A welding cart's frame needs three cross members, 600 a year, each welded between two faces 600 mm apart on 40 mm square tubes. The front and middle ones lie between the side rails, flush with them above and below; the rear one lies between two upright posts, flush with their lower ends. Positions are from the member's middle. The front one takes two vertical M8 bolts at ±110 mm that hold a cabinet, each in a welded sleeve of 14 mm outside diameter. The rear one has a tray welded to its back, on which a 65 kg gas cylinder stands 161 mm behind the member's centre line. A steel deck is welded on top of all three. One part number for all three positions is wanted.

The rear position sets the load and the front one the holes. I use the same 40 x 40 x 2 S235 tube as the neighbours, sawn square to 600 mm.

The cylinder's 638 N at mid-span makes at most 638 x 0.6 / 4 = 96 N m, or 27 MPa. Its overhang twists the tube with 638 x 0.161 = 103 N m, shared by the two ends, for about 9 MPa of shear. A closed section is what keeps that figure low; an open channel of the same wall would twist far more.

Two 14.2 mm holes go through at ±110 mm for the sleeves. Only the front rail needs them, but drilling all three keeps a single part. In the other two, the open lower holes let the welded tube breathe.

The part in FreeCAD (millimetres):

```python
"""Cross rail."""

import FreeCAD as App
import Part
from FreeCAD import Vector

CART_W = 680
TUBE, TUBE_WALL, TUBE_R = 40, 2, 3
CROSS_XS = (280, 700)  # the front and middle cross rails, from the cart's front end
RAIL_Y = (CART_W - TUBE) / 2
BAR_L = CART_W - 2 * TUBE
SLEEVE_HOLE = 14.2
FLOOR_BOLTS = [(x, s * y) for x, y in ((160, RAIL_Y), (250, RAIL_Y), (CROSS_XS[0], 110)) for s in (-1, 1)]


def rods(spots, d, z0, z1):
    return [Part.makeCylinder(d / 2, abs(z1 - z0), Vector(x, y, min(z0, z1))) for x, y in spots]


def rounded_bar(w, h, r, length):
    bar = Part.makeBox(length, w, h, Vector(-length / 2, -w / 2, -h / 2))
    long_edges = [e for e in bar.Edges if abs(e.CenterOfMass.x) < 0.001]
    return bar.makeFillet(r, long_edges)


def tube(w, h, length):
    outer = rounded_bar(w, h, TUBE_R, length)
    inner = rounded_bar(w - 2 * TUBE_WALL, h - 2 * TUBE_WALL, TUBE_R - TUBE_WALL, length)
    return outer.cut(inner)


CROSS_RAIL_HOLES = sorted(y for x, y in FLOOR_BOLTS if abs(y) < RAIL_Y)

rail = tube(TUBE, TUBE, BAR_L)
rail = rail.cut(rods([(x, 0) for x in CROSS_RAIL_HOLES], SLEEVE_HOLE, -TUBE, TUBE))

result = rail
Part.show(result)
```
